- Half of the white band between a delivery robot's skirt and its pillars. Two meet at y = 0; 3,000 a year.
- Datum: the robot's axis and the floor.
- Skirt below: radius 250, top at z = 291.5. Pillar shells above: radius 247, from z = 446.2.
- The tray bay's opening crosses the band. Its edge runs through (x, z) = (0, 322), (±108, 324), (±168, 354), (±198, 413) and (±205, 445).
- Deck: M4 screws come up through 8 mm spacers, whose tops lie at z = 291.5, at (0, ±237) and (±180, ±154), three to each half.
- Columns: outer faces at x = ±234, 60 mm wide.
- Chairs and trolleys knock against it. No screw may show.

Shape and number both point to moulded ABS, painted white. Front and back halves are the same piece, so one mould serves both. It opens straight out from the robot's middle.

The wall is 3 mm thick and tapers from radius 250 to 247 to meet its neighbours. In the middle the bay leaves a strip only 30 mm high, while the ends rise to the full 153 mm.

Three level tabs reach in over the deck's spacers. They are 3 mm thick to take standard U-shaped clip nuts, 0.5 mm thick, which set the panel's foot at z = 292. The screws come from below and stay hidden. The tabs' slots are open toward the parting, so they need no side cores.

The tall ends are held only at their foot. Near the top of each, a rib stands 0.6 mm from the column at the parting and, through its draft, 0.5 mm at the column's edge, so a knock closes that gap and passes into the metal. The draft also thickens the rib, which is 1.2 mm at the parting. At the tabs' 0.6° it would reach 2.7 mm where it runs out into the wall. That is 90% of the wall, and a sink mark could show in the paint. So the rib has only 0.25°, with its faces polished in the mould, and ends at 1.8 mm, or 60%. Bevelled rims give the mould its draft at foot and top. The edge of the bay's opening is 3 mm deep in the middle and 5.4 mm at its upper ends, and cut straight through it would have no draft at all. It widens outward by 0.6° from the wall's inner face, which opens it by 0.06 mm at most.

The part in CadQuery (millimetres):

```python
"""Waist panel, drawn as the back half, at negative y."""

import math
import cadquery as cq

WALL = 3
SEAM = 0.4
RIM_LAND, RIM_BEVEL, DRAFT = 0.6, 0.25, 0.6  # draft of rims, tabs and seams
GATE_LAND = (12, 2.2)  # a rim is left square so wide and deep for its gate
DRUM_R, PILLAR_R = 250, 247
WAIST_Z = 292
PILLAR_Z = 445
WAIST_RIM = [(0, 322), (55, 322), (108, 324), (140, 333), (168, 354), (187, 383), (198, 413), (205, PILLAR_Z)]
SHELL_SCREWS, TAB_W = [(0, 237), (180, 154), (-180, 154)], 12  # of each skirt and waist panel
WAIST_RIB = (435, 1.2, 0.6)  # height above the floor; thickness and gap to the column, both at the parting
RIB_DRAFT = 0.25  # polished in the mould, so that the rib ends at 60% of the wall
COLUMN = (20, 60)
COLUMN_X = 214
CLEAR = {3: 3.4, 4: 4.5, 5: 5.5, 6: 6.6}
SIDES = (-1, 1)


def between(rows, at):
    """The row at that value of its first column, on smooth curves that never overshoot the given rows."""
    k = min(max(sum(r[0] <= at for r in rows) - 1, 0), len(rows) - 2)
    rate = lambda i, c: (rows[i + 1][c] - rows[i][c]) / (rows[i + 1][0] - rows[i][0])
    step = rows[k + 1][0] - rows[k][0]
    t, out = min(max((at - rows[k][0]) / step, 0), 1), []
    for c in range(1, len(rows[0])):
        pairs = [(rate(max(i - 1, 0), c), rate(min(i, len(rows) - 2), c)) for i in (k, k + 1)]
        p, q = (2 * a * b / (a + b) * step if a * b > 0 else 0 for a, b in pairs)
        out.append((1 + 2 * t) * (1 - t) ** 2 * rows[k][c] + t * (1 - t) ** 2 * p + t * t * (3 - 2 * t) * rows[k + 1][c] + t * t * (t - 1) * q)
    return out


def stations(rows, count):
    """(side, row) at even steps through the rows, from the left end over the middle to the right end."""
    numbered = [(k, *r) for k, r in enumerate(rows)]
    return [(1 if k >= 0 else -1, between(numbered, abs(k) * (len(rows) - 1) / count)) for k in range(-count, count + 1)]


def waist_r(z):
    return DRUM_R + (PILLAR_R - DRUM_R) * (z - WAIST_Z) / (PILLAR_Z - WAIST_Z)


def bay():
    """What the panel leaves open for the tray bay. It follows the rim at the wall's inner face, and widens outward from there with draft."""
    rim = [(side * x, 0, z) for side, (x, z) in stations(WAIST_RIM, 14)]
    end, top = WAIST_RIM[-1][0] + 2, PILLAR_Z + 10
    edge = cq.Edge.makeSpline([cq.Vector(*p) for p in [(-end, 0, top), *rim, (end, 0, top)]])
    wires, steps = [], 60
    for depth in (0, DRUM_R + 10):
        points = []
        for k in range(steps + 1):
            at, way = edge.positionAt(k / steps), edge.tangentAt(k / steps)
            inner = math.sqrt((waist_r(at.z) - WALL) ** 2 - at.x**2)
            grow = (depth - inner) * math.tan(math.radians(DRAFT))
            points.append(cq.Vector(at.x + way.z * grow, -depth, at.z - way.x * grow))
        curve = cq.Edge.makeSpline(points, parameters=list(range(steps + 1)))
        wires.append(cq.Wire.assembleEdges([curve, cq.Edge.makeLine(points[-1], points[0])]))
    return cq.Workplane(obj=cq.Solid.makeLoft(wires))


def waist_cone(depth, z0, z1):
    cone = cq.Solid.makeCone(waist_r(z0) - depth, waist_r(z1) - depth, z1 - z0, cq.Vector(0, 0, z0), cq.Vector(0, 0, 1))
    return cq.Workplane(obj=cone)


def tab(x, y, z0, screw, width=TAB_W, reach=30, below=0, above=0, slot=None, play=0, thick=WALL):
    """A level tab that reaches in from a back wall to a screw at (x, -y), with a slot that is open toward the parting. Behind the seat, its free faces have that much draft."""
    seat = 1.25 * screw
    grow = lambda angle: (reach - seat) * math.tan(math.radians(angle))
    piece = (
        cq.Workplane("YZ", origin=(x, -y, z0))
        .polyline([(seat, 0), (seat, thick), (-seat, thick), (-reach, thick + grow(above)), (-reach, -grow(below)), (-seat, 0)])
        .close()
        .extrude(width, both=True)
    )
    root = (width + reach / 30) / 2
    tip = root - (reach + seat) * math.tan(math.radians(1))
    plan = (
        cq.Workplane("XY", origin=(x, -y, z0))
        .polyline([(-root, -reach), (root, -reach), (tip, seat), (-tip, seat)])
        .close()
        .extrude(3 * WALL, both=True)
    )
    gap = slot or CLEAR[screw]
    opening = cq.Workplane("XY", origin=(x, -y + 10 - play, z0)).slot2D(20 + gap, gap, 90).extrude(3 * WALL, both=True)
    return piece.intersect(plan).cut(opening)


def half_ring(r0, z0, r1, z1):
    """The back half of a round wall. Its rims are bevelled toward the outside, which gives them draft."""
    return (
        cq.Workplane("XZ")
        .polyline([(r0 - WALL, z0), (r0 - WALL + RIM_LAND, z0), (r0, z0 + RIM_BEVEL), (r1, z1 - RIM_BEVEL), (r1 - WALL + RIM_LAND, z1), (r1 - WALL, z1)])
        .close()
        .revolve(180, (0, 0, 0), (0, -1, 0))
        .cut(cq.Workplane("XY").box(3 * DRUM_R, SEAM, 3 * PILLAR_Z))
    )


def gate_land(z0, z1):
    """The strip of the drum's wall, in the middle of the back, on which the edge gate stands."""
    width, depth = GATE_LAND
    strip = cq.Workplane("XY", origin=(0, -DRUM_R, z0)).box(width, DRUM_R, z1 - z0, centered=(True, False, False))
    return (
        cq.Workplane("XY", origin=(0, 0, z0))
        .circle(DRUM_R - WALL + depth)
        .circle(DRUM_R - WALL)
        .extrude(z1 - z0)
        .intersect(strip)
    )


waist = half_ring(DRUM_R, WAIST_Z, waist_r(PILLAR_Z), PILLAR_Z).union(gate_land(WAIST_Z, WAIST_Z + RIM_BEVEL))

# slotted tabs that carry clip nuts and are screwed to the deck from below
within = waist_cone(WALL - RIM_LAND / 2, WAIST_Z - 5, PILLAR_Z)
for x, y in SHELL_SCREWS:
    waist = waist.union(tab(x, y, WAIST_Z, 4, above=DRAFT).intersect(within))

# a rib at each end that passes a knock on to the column
z, thick, clear = WAIST_RIB
length = COLUMN[1] * 1.5
spread = 2 * length * math.tan(math.radians(RIB_DRAFT))
for s in SIDES:
    rib = (
        cq.Workplane("XZ", origin=(s * (COLUMN_X + COLUMN[0] + clear + 10), -SEAM / 2, z))
        .rect(20, thick)
        .workplane(offset=length)
        .rect(20 + spread, thick + spread)
        .loft()
    )
    waist = waist.union(rib.intersect(within))

result = waist.cut(bay())
```
